A printing robot's forearm needs its long middle piece; every kilogram counts. Datum: centre of the rear face, z forward along the roll axis.

- Rear, z 0: the shaft's Ø150 spigot, 9 long with an O-ring, enters the piece. Ten M10 screws come through the shaft's flange on Ø176 and reach 21 mm in. Ø8 pin at y +88.
- Front, z 857: the wrist has a Ø125 bore, 11 deep, and ten M12 threads on Ø170, the first 18° from x. Ø10 pin at x +85. The screws must go in from behind.
- Inside: 12 mm harness, held by an M10 clamp at z 787 on the +x side.
- Outside: an M12 point for extra equipment at z 285, −x side.

Worst stop: bending 10.4 kNm at the rear, 4.6 kNm at the front, torsion 2 kNm. Hosed down daily; the joints keep water out. 40 a year.

Low mass comes first, so I take aluminium A356: about 18 kg, where iron would be 48 kg. It is sand-cast round a core, and both ends are turned.

The wall is 14 mm. The outside tapers from radius 92 at the rear to 70 at the front, because the moment falls and because the front screws need room: their Ø18 heads sit on Ø170, so their inner edge is at radius 76. A turned seat behind the 30 mm flange takes them.

Stress in the plain wall is 9.9 kNm / 296 cm³ = 33 MPa near the rear and about 30 MPa at the thin end. At the edge of the side holes it may be three times the local value, still moderate for a heat-treated casting.

The rear bore has a 20° lead-in, so the O-ring isn't cut on entry. The front carries its own Ø125 spigot with an O-ring groove. The outside M12 thread sits on a small machined flat. Both side threads, this one and the clamp's M10, run right through the wall: the clamp's is tapped from outside, and the 11 mm of wall behind the flat is too little for a blind M12. Left open, they would let water in to the harness. So the clamp's stud is set in sealing thread locker, and the M12 is shut with an M12x12 set screw in the same locker; a screw for extra equipment is sealed likewise.

The model, in build123d:

```python
"""Forearm tube."""

import math
from collections import namedtuple
from build123d import *

STOCK = 3  # on cast faces that are machined
LEAD = 0.5  # lead-in chamfer
CLOSE = 0.04  # play of a centring spigot, off its diameter (g6 in H7)
PITCH = {3: 0.5, 4: 0.7, 5: 0.8, 6: 1, 8: 1.25, 10: 1.5, 12: 1.75, 14: 2, 16: 2, 20: 2.5, 24: 3}
CLEAR = {3: 3.4, 4: 4.5, 5: 5.5, 6: 6.6, 8: 9, 10: 11, 12: 13.5, 14: 15.5, 16: 17.5, 20: 22, 24: 25}
REAM = 0.5  # a reamed hole is drilled so much under
GLANDS = {2: (1.5, 2.65), 3: (2.5, 4.15)}  # an O-ring's cord: depth and width of its groove
ORING_LEAD = 20
DRILL_POINT = 0.3  # length of a 118 degree point, in diameters
DOWEL_L = {6: 12, 8: 16, 10: 20, 12: 24, 16: 50}  # half in each piece; round ones are ISO 2338
Bore = namedtuple("Bore", "plane d height fit seal", defaults=[False, None])  # plane: its floor; seal: the O-ring that enters it
FaceGroove = namedtuple("FaceGroove", "plane bore d height")  # plane: its floor
Undercut = namedtuple("Undercut", "plane bore d height")  # a circlip's groove; plane: its lower flank
Pocket = namedtuple("Pocket", "plane w h height radius", defaults=[12])  # plane: its floor
Holes = namedtuple("Holes", "plane at d depth kind")  # plane: their mouth; kind: drill, flat, tap, tap through, ream, pin (reamed to its end)
ORing = namedtuple("ORing", "d cord z backed", defaults=[0])  # in a groove of a spigot of diameter d; backed: the side of its back-up ring along z, away from the pressure
CUT = Mode.SUBTRACT
CENTRE = [(0, 0)]


def level(z, x=0, y=0, out=1, turn=0):
    return Plane((x, y, z), (math.cos(math.radians(turn)), math.sin(math.radians(turn)), 0), (0, 0, out))


def front(x, y=0, z=0, out=1):
    return Plane((x, y, z), (0, 1, 0), (out, 0, 0))


def polar(r, angle):
    return r * math.cos(math.radians(angle)), r * math.sin(math.radians(angle))


def ring(d, count, start=0):
    return [polar(d / 2, start + 360 * k / count) for k in range(count)]


def flipped(at):
    """The same places, seen from the other side."""
    return [(x, -y) for x, y in at]


def clearance(plane, at, size, depth):
    return Holes(plane, at, CLEAR[size], depth, "drill")


def tapped(plane, at, size, depth, through=False):
    return Holes(plane, at, size, depth, "tap through" if through else "tap")


def dowelled(face, at, d):
    return Holes(face, at, d, DOWEL_L[d] / 2 + 1, "pin")


def gland(seal):
    """Root diameter, start and width of an O-ring's groove."""
    depth, width = GLANDS[seal.cord]
    return seal.d - 2 * depth, seal.z - width / 2, width


def flare(seal):
    """How much wider, a side."""
    return round(seal.cord * math.tan(math.radians(ORING_LEAD)), 2)


def tap_drill(size):
    return {8: 6.8, 12: 10.2}.get(size, size - PITCH[size])


def core_d(holes):
    return tap_drill(holes.d) if holes.kind.startswith("tap") else round(holes.d - REAM * (holes.kind in ("ream", "pin")), 2)


def drilled_depth(holes):
    return holes.depth + {"tap": 3 * PITCH.get(holes.d, 0), "ream": 2}.get(holes.kind, 0)


TUBE_X = 273
TUBE_END = 1130
TUBE_WALL = 14
TUBE_L = TUBE_END - TUBE_X
TUBE_SCREWS, WRIST_SCREWS = ring(176, 10), ring(170, 10, 18)
TUBE_PILOT, WRIST_PILOT, PILOT_L = 150, 125, 9
TUBE_SEAL, WRIST_SEAL = ORing(TUBE_PILOT, 2, TUBE_X + PILOT_L / 2), ORing(WRIST_PILOT, 2, TUBE_L + PILOT_L / 2)
TUBE_DOWEL, WRIST_DOWEL = [(0, 88)], [(85, 0)]
TUBE_ROWS = [(92, 75), (91, 300), (83, 570), (72, 750), (70, TUBE_L - 36)]  # radius, z
TUBE_END_DOWEL = dowelled(level(TUBE_L), WRIST_DOWEL, 10)
# Both side threads run through the wall; the clamp's stud and the M12x12 set screw are set in sealing thread locker
TUBE_CLAMP = front(55.5, z=TUBE_L - 70, out=-1)
TUBE_HOLES = [tapped(level(0, out=-1), TUBE_SCREWS, 10, 24), clearance(level(TUBE_L), WRIST_SCREWS, 12, 31), tapped(front(71, z=TUBE_CLAMP.origin.Z), CENTRE, 10, 16, True),
              dowelled(level(0, out=-1), flipped(TUBE_DOWEL), 8), TUBE_END_DOWEL]
TUBE_BOSS = Plane((*polar(88, 180), 285), (0, 0, 1), (-1, 0, 0))
TUBE_CUTS = [Holes(TUBE_BOSS.offset(5), CENTRE, 44, 5, "flat"), tapped(TUBE_BOSS, CENTRE, 12, 13, True)]


def disc(plane, d, depth, mode=Mode.ADD, at=CENTRE):
    with BuildSketch(plane) as sketch:
        with Locations(*at):
            Circle(d / 2)
    extrude(sketch.sketch, depth, dir=plane.z_dir, mode=mode)


def block(plane, w, h, depth, radius=0, taper=0, mode=Mode.ADD):
    with BuildSketch(plane) as sketch:
        RectangleRounded(w, h, radius) if radius else Rectangle(w, h)
    extrude(sketch.sketch, depth, dir=plane.z_dir, taper=taper, mode=mode)


def spun(corners, plane=Plane.XY, radius=0, mode=Mode.ADD, beyond=1):
    """A section of (r, z) corners, revolved about the plane's normal; those beyond an r are rounded."""
    with BuildSketch(Plane(plane.origin, plane.x_dir, -plane.y_dir)) as sketch:
        Polygon(*corners, align=None)
        if radius:
            fillet([v for v in sketch.vertices() if v.X > beyond], radius)
    revolve(sketch.sketch, Axis(plane.origin, plane.z_dir), mode=mode)


def groove(root_d, z, width):
    spun([(root_d / 2, z), (root_d / 2 + 6, z), (root_d / 2 + 6, z + width), (root_d / 2, z + width)], mode=CUT)


def cutter(cut):
    """The room that one bore, pocket or hole takes, about its own plane."""
    with BuildPart() as room:
        if isinstance(cut, Pocket):
            block(Plane.XY, cut.w, cut.h, cut.height, cut.radius)
        elif isinstance(cut, Bore):
            r, top, (wide, deep) = cut.d / 2, cut.height, (flare(cut.seal), cut.seal.cord) if cut.seal else (LEAD, LEAD)
            spun([(0, 0), (r, 0), *([(r, top - deep), (r + wide, top)] if cut.fit else [(r, top)]), (0, top)])
        elif isinstance(cut, FaceGroove):
            add(sleeve(cut.bore, cut.d, cut.height))
        elif isinstance(cut, Undercut):
            disc(Plane.XY, cut.d, cut.height)
        else:
            r, end = cut.d / 2, -drilled_depth(cut)
            core = r if cut.kind == "tap through" else core_d(cut) / 2
            point = 0 if cut.kind in ("flat", "tap through") else 2 * core * DRILL_POINT
            spun(list(dict.fromkeys([(0, 0), (r, 0), (r, -cut.depth), (core, -cut.depth), (core, end), (0, end - point)])))
    return room.part.solid()


def machine(cuts):
    rooms = [room.moved(cut.plane.location * Pos(x, y)) for cut in cuts for room in [cutter(cut)] for x, y in getattr(cut, "at", CENTRE)]
    if rooms:
        add(rooms, mode=CUT)


def sleeve(bore, outside, length):
    with BuildPart() as part:
        disc(Plane.XY, outside, length)
        disc(Plane.XY, bore, length, CUT)
    return part.part


def tube_body():
    with BuildPart() as tube:
        with BuildSketch(Plane.XZ):
            with BuildLine():
                Spline(*TUBE_ROWS)
                Polyline(TUBE_ROWS[-1], (74, TUBE_L - 30 - STOCK), (98, TUBE_L - 30 - STOCK), (98, TUBE_L + PILOT_L + STOCK), (0, TUBE_L + PILOT_L + STOCK), (0, -STOCK), (102, -STOCK), (102, 55), TUBE_ROWS[0])
            make_face()
        revolve(axis=Axis.Z)
    return tube.part


def tube_room():
    inside = [(r - TUBE_WALL, z) for r, z in TUBE_ROWS]
    with BuildPart() as room:
        with BuildSketch(Plane.XZ):
            with BuildLine():
                Spline(*inside)
                Polyline(inside[-1], (50, TUBE_L - 10), (50, TUBE_L + 20), (0, TUBE_L + 20), (0, -20), (TUBE_PILOT / 2 - STOCK, -20), (TUBE_PILOT / 2 - STOCK, 40), inside[0])
            make_face()
        revolve(axis=Axis.Z)
    return room.part


pilot, end = (WRIST_PILOT - CLOSE) / 2, TUBE_L + PILOT_L
with BuildPart() as tube:
    add(tube_body())
    add(tube_room(), mode=CUT)
    disc(level(0), 220, -10, CUT)
    machine([Bore(level(PILOT_L + 2, out=-1), TUBE_PILOT, PILOT_L + 2, True, TUBE_SEAL)])
    groove(*gland(WRIST_SEAL))
    spun([(0, end), (pilot - LEAD, end), (pilot, end - LEAD), (pilot, TUBE_L), (110, TUBE_L), (110, TUBE_L + 20), (0, TUBE_L + 20)], mode=CUT)
    spun([(75, TUBE_L - 30), (110, TUBE_L - 30), (110, TUBE_L - 35), (75, TUBE_L - 35)], mode=CUT)  # seat of the screw heads
    machine(TUBE_HOLES + TUBE_CUTS)

result = tube.part
```
